- Hollow vertical shaft that carries a robot's turntable, in vacuum. Zero is its lower end.
- Bearing pair, bore 50, from 11 to 27. A fixed lip of 62.5 bore lies above it to 29.5, then a fixed bore of 72 up to 50.5.
- Lower end: a rotor hub with a 50 mm seat, six vented M4 screws on a 42 circle, the first at 0°, and a vented 3 mm dowel at 30° on that circle.
- Turntable from 53 to 75: bore 94, and below 61 a recess of 119. Six M4 on a 106 circle, the first at 30°, and a vented 3 mm dowel at 180° join it at height 61.
- Another shaft, 32 across, turns inside. A bearing of 42 outside, from 66 to 73, runs between them; its outer ring must float.
- Gas from below must get out past the turntable.
- 12 N m, 30 N m of tilt, 110 N down. 300 a year.

The bearings set the lower end: a 50 mm journal with a 34 bore, which leaves 1 mm round the inner shaft and an 8 mm wall for the M4 threads. With 30 N m of tilt the journal sees about 3 MPa.

Above the pair a 54 mm land passes through the fixed lip, then the neck grows to 68, 2 mm clear of the 72 bore. The head is a 118 flange, 8 thick, tapped through for the turntable's screws, with a 93.96 boss to centre it. In the top a 42.02 seat lets the upper bearing's outer ring float. Two 9 mm holes through the head let gas out, and the dowel's core hole runs through so that no air is trapped behind it.

It is turned from 304 bar. The journal and the upper seat are ground in one holding, because both shafts depend on that line.

The model, in build123d:

```python
"""Outer shaft. Its lower end, the zero of the heights given above, lies at z = 65.5 here."""

import math
from build123d import *

LEAD, BREAK = 0.5, 0.3  # lead-in chamfer, broken edge
SLIP = 0.04
DOWEL_FIT = 0.02  # a dowel is this tight in one piece and this free in the other
PITCH = {2: 0.4, 3: 0.5, 4: 0.7, 5: 0.8, 6: 1.0}
RUN_OUT = 3  # pitches of core hole under a blind thread


def polar(radius, angles, centre=(0, 0)):
    return [(centre[0] + radius * math.cos(math.radians(a)), centre[1] + radius * math.sin(math.radians(a))) for a in angles]


def ring(radius, count, start=0, centre=(0, 0)):
    return polar(radius, [start + k * 360 / count for k in range(count)], centre)


TIER = 45
MAIN_BEARING = JOURNAL_D, BEARING_D, BEARING_W = 50, 66, 8
BEARING_Z = 31.5
BEARING_TOP = BEARING_Z + 2 * BEARING_W
INNER_LAND_D = 54
SHAFT_END = 20.5
SHAFT_BORE = 34
HUB_SPOTS, HUB_TAP = ring(21, 6), (4, 8)
HUB_PIN_SPOT, SHAFT_PIN = polar(21, [30]), (3, 8)
FLANGE_T = 16
NECK_H = 10
FLANGE_TOP = NECK_H + FLANGE_T
TABLE_Z, TABLE_T = 2 * TIER + FLANGE_TOP + 2.5, 22
TABLE_TOP = TABLE_Z + TABLE_T
HEAD_BOSS_D = 94
HEAD_FLANGE_D, HEAD_FLANGE_T = 118, 8  # under the turntable
OUTER_NECK_D = 68
SHOULDER_H = 3.5
PUMP_SPOTS, PUMP_D = ring(41, 2, 90), 9  # pump-out holes through the outer shaft's head
TABLE_SPOTS = ring(53, 6, 30)
TABLE_PIN_SPOT = polar(53, [180])
PILOT_BEARING = PILOT_D, PILOT_OD, PILOT_W = 30, 42, 7
PILOT_Z = TABLE_TOP - 9
PILOT_FLOAT = 0.5
PILOT_SEAT_D = PILOT_OD + 0.02


def outline(points):
    """A turned profile, given as (diameter, z) or (diameter, z, chamfer), as (radius, z) with the chamfers cut."""
    corners, out = [Vector(p[0] / 2, p[1]) for p in points], []
    for k, (p, corner) in enumerate(zip(points, corners)):
        sides = (corners[k - 1], corners[(k + 1) % len(corners)])
        out += [corner + (side - corner).normalized() * p[2] for side in sides] if len(p) > 2 else [corner]
    return [(v.X, v.Y) for v in out]


def section(points):
    return Face(Wire.make_polygon([(r, 0, z) for r, z in outline(points)]))


def downward(z, spots=((0, 0),)):
    return Locations(*[(x, y, z) for x, y in spots])


def upward(z, spots=((0, 0),)):
    return Locations(*[Location((x, y, z), (180, 0, 0)) for x, y in spots])


def point_depth(d):
    return d / 2 / math.tan(math.radians(59))


class RoundCut(BasePartObject):
    """A hole along -z, by the (diameter, z) of its wall."""

    def __init__(self, wall):
        ends = [(0, wall[-1][1])] * (wall[-1][0] > 0) + [(0, wall[0][1])]
        super().__init__(Solid.revolve(section(wall + ends), 360, Axis.Z), mode=Mode.SUBTRACT)


class Bore(RoundCut):
    def __init__(self, d, depth, lead=0.0):
        super().__init__(([(d + 2 * lead, 0), (d, -lead)] if lead else [(d, 0)]) + [(d, -depth)])


class TappedHole(RoundCut):
    def __init__(self, d, depth):
        core, drilled = d - PITCH[d], depth + RUN_OUT * PITCH[d]
        super().__init__([(d, 0), (d, -depth), (core, -depth), (core, -drilled), (0, -drilled - point_depth(core))])


def dowel_depth(pin, seated=None):
    """A reamed hole takes half of its pin, unless told otherwise."""
    return seated or pin[1] / 2 + 0.5


def dowel_bore(pin, seated=None):
    return round(pin[0] + (-DOWEL_FIT if seated else DOWEL_FIT), 2)


class DowelHole(RoundCut):
    def __init__(self, pin, seated=None):
        d, core, depth = dowel_bore(pin, seated), pin[0] - 0.2, dowel_depth(pin, seated)
        super().__init__([(d, 0), (d, -depth), (core, -depth), (core, -depth - 1), (0, -depth - 1 - point_depth(core))])


def journal(base):
    """A shaft's lower end: the seat of its bearings and the shoulder above them."""
    return [(JOURNAL_D, base + SHAFT_END, LEAD), (JOURNAL_D, base + BEARING_TOP), (INNER_LAND_D, base + BEARING_TOP)]


HEAD_FLANGE_TOP = TABLE_Z + HEAD_FLANGE_T
OUTER_SHAFT = journal(TIER) + [
    (INNER_LAND_D, TIER + BEARING_TOP + SHOULDER_H), (OUTER_NECK_D, TIER + BEARING_TOP + SHOULDER_H, LEAD), (OUTER_NECK_D, TABLE_Z),
    (HEAD_FLANGE_D, TABLE_Z, LEAD), (HEAD_FLANGE_D, HEAD_FLANGE_TOP, LEAD), (HEAD_BOSS_D - SLIP, HEAD_FLANGE_TOP), (HEAD_BOSS_D - SLIP, TABLE_TOP, LEAD),
    (PILOT_SEAT_D, TABLE_TOP, LEAD), (PILOT_SEAT_D, PILOT_Z - PILOT_FLOAT), (SHAFT_BORE, PILOT_Z - PILOT_FLOAT, BREAK), (SHAFT_BORE, TIER + SHAFT_END, LEAD)]
TABLE_PIN_VENT_D = SHAFT_PIN[0] - 0.2  # the dowel's core hole runs through the head's flange, and vents its slot in the turntable

with BuildPart() as shaft:
    revolve(section(OUTER_SHAFT), Axis.Z)
    with downward(TABLE_TOP, PUMP_SPOTS):
        Bore(PUMP_D, TABLE_T)
    with downward(HEAD_FLANGE_TOP, TABLE_SPOTS):
        Bore(4, HEAD_FLANGE_T)
    with downward(HEAD_FLANGE_TOP, TABLE_PIN_SPOT):
        Bore(dowel_bore(SHAFT_PIN, SHAFT_PIN[1] / 2), SHAFT_PIN[1] / 2)
        Bore(TABLE_PIN_VENT_D, HEAD_FLANGE_T)
    with upward(TIER + SHAFT_END, HUB_SPOTS):
        TappedHole(*HUB_TAP)
    with upward(TIER + SHAFT_END, HUB_PIN_SPOT):
        DowelHole(SHAFT_PIN, SHAFT_PIN[1] / 2)

result = shaft.part
```
